Design the main spar of a target drone's swept wing, outside its root fitting. Distances run along the spar from its datum at the wing's knee.
- The root fitting's flat arm, 31 mm thick, lies behind it up to 250 mm. Four 16 mm shoulder screws join them at 45, 85, 185 and 225.
- Both wing skins are bonded to it. At its front face the clear height between them, without the upper skin's swell, is 78 mm at 45, 73 at 250, 64 at 635 and 42 at the end, 1,456. From 140 inward the upper skin swells toward the fuselage, by about 4 mm at 15.
- A rib is screwed on at 661 by two M6 screws, 12 mm above and below the middle.
- The tip rib's lug, which carries a pod, takes M8 screws at 1,400 and 1,436.
- At 9 g the wing's net lift of 16 kN acts at 528.
- The sea air is salty. Right and left wings take the same piece: 80 a year.

Bending falls quickly toward the tip, but the joints need full thickness. So I start from 20 mm 7075-T6 plate and mill it to an I only between them: from 275 to 635 and from 700 to 1,365. There the web is 6 mm and the flanges 10 mm high, which saves about 1.6 kg a spar.

Bare 7075-T6 doesn't last in salt air, least of all against steel screws. The spar must be anodised after milling and before it is bonded, and its screws go in wet with polysulphide sealant.

The worst milled section is the first, at 275. 16 kN x 253 mm is 4.0 kN m. But the lift is spread, roughly as the chord, and the 5 kN or so that act inboard of 275, at about 90, don't relieve this section: 5 kN x 185 mm adds 0.9 kN m. On a section 73 mm high the 4.9 kN m give about 380 MPa, against a yield of 503. At the last root screw the plate is still solid and sees about 310, reckoned the same way.

The spar is straight and begins at 15 mm, on the arm, so it needs no bend; plate this thick would want a radius of 160 mm. It is symmetrical about its middle, so turned over it fits the other wing. For that it can't follow the upper skin's swell: inward of 140 that skin stands clear of the spar as drawn, and isn't bonded to it as it should be. The gap must be filled with thickened epoxy when the skin goes on. I don't count on that bond for strength: the root screws carry the load. The pockets have 7 mm corners for a stout cutter.

The model, in build123d:

```python
"""Wing front spar, drawn where it lies in the right wing: x runs aft from the tip of the probe on the aircraft's nose, y outward from its centre line, and z = 0 is the spar's middle.
The datum for distances along the spar, the knee on its rear face, is at (2915, 290, 0); from there the spar runs outward, swept aft by 39 degrees."""

import math
from typing import NamedTuple
from build123d import *

WING_FRAMES, PLATE = (2883, 3419), 12  # front faces


class Panel(NamedTuple):
    """A lifting surface in its own frame: x aft, y along the span from the centre line, z through its thickness."""
    lead: tuple  # leading edge: station on the centre line, and its run aft for each mm of span
    trail: tuple
    thick: float  # of the hollow, as a share of its chord
    wall: float
    land: float  # width of the bond at the trailing edge
    hinge: tuple  # station on the centre line, sweep
    flap: tuple  # control surface: span at its root, length along the hinge, rake of its root edge
    nose: float  # how far the centre of its round nose lies ahead of the hinge
    reach: float  # of its torque shaft, from that root to the lever
    link: float  # from that shaft to the servo's
    pins: int
    rear: float  # thickness of the spar that carries its hinges
    places: tuple  # the right or only one first


class Spar(NamedTuple):
    """A plate spar whose root is bent, or has a fitting, to lie on a frame."""
    face: float  # station of the frame's rear face
    t: float
    span: tuple  # inner end, bend, where it leaves the fuselage, outer end
    sweep: float
    root: float  # height of its tongue
    bolts: tuple  # spans


WING_Z = -125
FLIP = Rot(180, 0, 0)
WING = Panel((2454, 0.84), (3582, 0.38), 0.091, 1.5, 6, (3369.5, 25), (822, 620, 25), 18, 190, 140, 2, 12, (Pos(0, 0, WING_Z), Pos(0, 0, WING_Z) * FLIP))
CREST, STRAIGHT = 0.36, 0.6  # the section: thickest place, and where its flat rear begins, as shares of the chord
WING_TIP = 1454
FLARE_END = 400
FLARE_RUN = 200
HINGE_OFF = 50
TIP_RIB_T = 20
WING_BOLT = 16
WING_BOLT_Y = (22, 58, 130, 166)
SPLICE = (15, 250)
SPLICE_RUNS = (45, 85, 185, 225)
SPAR_BAYS, SPAR_FLANGE, SPAR_WEB = ((275, 635), (700, 1365)), 10, 6  # along these runs the front spar is milled to an I
JOINT_RIB_RUNS, JOINT_RIB_Z = (661, 565), 12  # its screws in the front and the rear spar
TIP_LUGS = ((1385, 16), (1215, 10))
TIP_LUG_RUNS = ((1400, 1436), (1230,))


def rear_spar(panel, face, inner, leaves, outer, root, bolts):
    """The spar that carries the hinges, parallel to their line."""
    station, sweep = panel.hinge
    a = math.radians(sweep)
    bend = (face + panel.rear - station + HINGE_OFF / math.cos(a)) / math.tan(a) if sweep else leaves
    return Spar(face, panel.rear, (inner, bend, leaves, outer), sweep, root, bolts)


WING_SPARS = (Spar(WING_FRAMES[0] + PLATE, 20, (4, 290, 290, WING_TIP - TIP_RIB_T), 39, 76, WING_BOLT_Y),
              rear_spar(WING, WING_FRAMES[1] + PLATE, 4, 300, WING_TIP - TIP_RIB_T, 32, WING_BOLT_Y))
CLEAR = {3: 3.4, 4: 4.5, 5: 5.5, 6: 6.6, 8: 9, 10: 11, 12: 13, 16: 17.5}


def sin(degrees):
    return math.sin(math.radians(degrees))


def cos(degrees):
    return math.cos(math.radians(degrees))


def spread(first, last, count):
    return [first + (last - first) * k / (count - 1) for k in range(count)]


def seat(point, outward):
    """The place of a screw's head, with its shank pointing away from outward."""
    return Plane(point, z_dir=outward).location


def axis_of(place):
    return Plane(place).z_dir


def k_factor(t, radius):
    return 0.38 if radius <= t else 0.43 if radius <= 3 * t else 0.5


def allowance(t, radius, angle):
    return math.radians(abs(angle)) * (radius + t * k_factor(t, radius))


class Folded(NamedTuple):
    """A blank, with its bends square to its x as (start, angle), and where it lies in its piece."""
    flat: Sketch
    t: float
    radius: float
    bends: list
    plane: Plane


def fold(sheet):
    parts, at, start = [], sheet.plane.location, -9000
    for end, angle in [*sheet.bends, (9000, 0)]:
        band = Face(Wire.make_polygon([(start, -9000), (end, -9000), (end, 9000), (start, 9000)]))
        strip = (sheet.flat.face() & band).faces()[0]
        parts.append(at * Solid.extrude(strip, (0, 0, sheet.t)))
        if angle:
            y0, y1 = (pick(v.Y for v in strip.vertices() if abs(v.X - end) < 1e-4) for pick in (min, max))
            pivot = sheet.t + sheet.radius if angle > 0 else -sheet.radius
            section = Face(Wire.make_polygon([(end, y0, 0), (end, y1, 0), (end, y1, sheet.t), (end, y0, sheet.t)]))
            parts.append(at * Solid.revolve(section, abs(angle), Axis((end, 0, pivot), (0, -angle, 0))))
            start = end + allowance(sheet.t, sheet.radius, angle)
            at = at * Pos(end, 0, pivot) * Rot(0, -angle, 0) * Pos(-start, 0, -pivot)
    return parts


def chord_ends(panel, y):
    """Nose and tail of the hollow."""
    return panel.lead[0] + panel.lead[1] * y + panel.wall * math.hypot(1, panel.lead[1]), panel.trail[0] + panel.trail[1] * y - panel.land


def swell(y, flare):
    return 1 + flare * (max(FLARE_END - y, 0) / FLARE_RUN) ** 2


def hollow(panel, x, y, flare=0):
    """Half the height of the hollow: an elliptic nose, a crown, and a flat rear."""
    nose, tail = chord_ends(panel, y)
    share = (x - nose) / (tail - nose)
    if share < CREST:
        form = math.sqrt(max(1 - (1 - share / CREST) ** 2, 0))
    else:
        form = 1 - 4 * (min(share, STRAIGHT) - CREST) ** 2
        form *= min((1 - share) / (1 - STRAIGHT), 1)
    return form * panel.thick / 2 * (tail - nose) * swell(y, flare)


def along_spar(spar, run, aft=0):
    """In plan: that far from its knee along its swept rear face, and that far behind that face."""
    return spar.face + spar.t + run * sin(spar.sweep) + aft * cos(spar.sweep), spar.span[1] + run * cos(spar.sweep) - aft * sin(spar.sweep)


def on_spar(spar, run, aft, way, z=0):
    """A seat that faces aft (1) or forward (-1), square to the spar."""
    return seat((*along_spar(spar, run, aft), z), (way * cos(spar.sweep), -way * sin(spar.sweep), 0))


SPLICE_SEATS = [on_spar(WING_SPARS[0], run, -WING_SPARS[0].t, -1) for run in SPLICE_RUNS]
JOINT_RIB_SEATS = [on_spar(WING_SPARS[0], JOINT_RIB_RUNS[0], -WING_SPARS[0].t, -1, s * JOINT_RIB_Z) for s in (1, -1)], [on_spar(WING_SPARS[1], JOINT_RIB_RUNS[1], 0, 1)]
TIP_LUG_SEATS = ([on_spar(WING_SPARS[0], run, TIP_LUGS[0][1], 1) for run in TIP_LUG_RUNS[0]],
                 [on_spar(WING_SPARS[1], run, -WING_SPARS[1].t - TIP_LUGS[1][1], -1) for run in TIP_LUG_RUNS[1]])


def spar_height(panel, spar, run):
    """Half of it, that far from the knee: the spar is as high as the hollow of its panel."""
    return min(hollow(panel, *along_spar(spar, run, aft)) for aft in (0, -spar.t))


def spar_length(spar):
    """From its knee to its outer end."""
    return (spar.span[3] - spar.span[1] - spar.t * sin(spar.sweep)) / cos(spar.sweep) - 0.3


def spar_blank(spar, edge, holes):
    """From (place, half height) pairs; it is lightened at those holes that leave room."""
    with BuildSketch() as flat:
        Polygon(*((s, -h) for s, h in edge), *edge[::-1], align=None)
        for s, h in holes:
            if (r := min(h / 2, h - spar.t)) > 10:
                with Locations((s, 0)):
                    Circle(math.floor(r), mode=Mode.SUBTRACT)
    return flat.sketch


def front_spar_sheet():
    """The wing's front spar is straight, and begins on the root fitting's arm."""
    spar, last = WING_SPARS[0], spar_length(WING_SPARS[0])
    edge = [(run, spar_height(WING, spar, run)) for run in spread(SPLICE[0], last, 14)]
    plane = Plane((*along_spar(spar, 0, -spar.t), 0), x_dir=(sin(spar.sweep), cos(spar.sweep), 0), z_dir=axis_of(on_spar(spar, 0, 0, 1)))
    return Folded(spar_blank(spar, edge, []), spar.t, 0, [], plane)


sheet = front_spar_sheet()
with BuildPart() as spar:
    add(fold(sheet))
    for offset_by in (0, (sheet.t + SPAR_WEB) / 2):
        with BuildSketch(sheet.plane.offset(offset_by)) as pockets:
            for bay in SPAR_BAYS:
                edge = [(run, spar_height(WING, WING_SPARS[0], run) - SPAR_FLANGE) for run in bay]
                Polygon(*((run, -h) for run, h in edge), *edge[::-1], align=None)
            fillet(pockets.vertices(), 7)
        extrude(amount=(sheet.t - SPAR_WEB) / 2, mode=Mode.SUBTRACT)
    for places, d in ((SPLICE_SEATS, WING_BOLT), (JOINT_RIB_SEATS[0], CLEAR[6]), (TIP_LUG_SEATS[0], 8)):
        with Locations(*places):
            Hole(d / 2, 2 * WING_SPARS[0].t)

result = spar.part
```
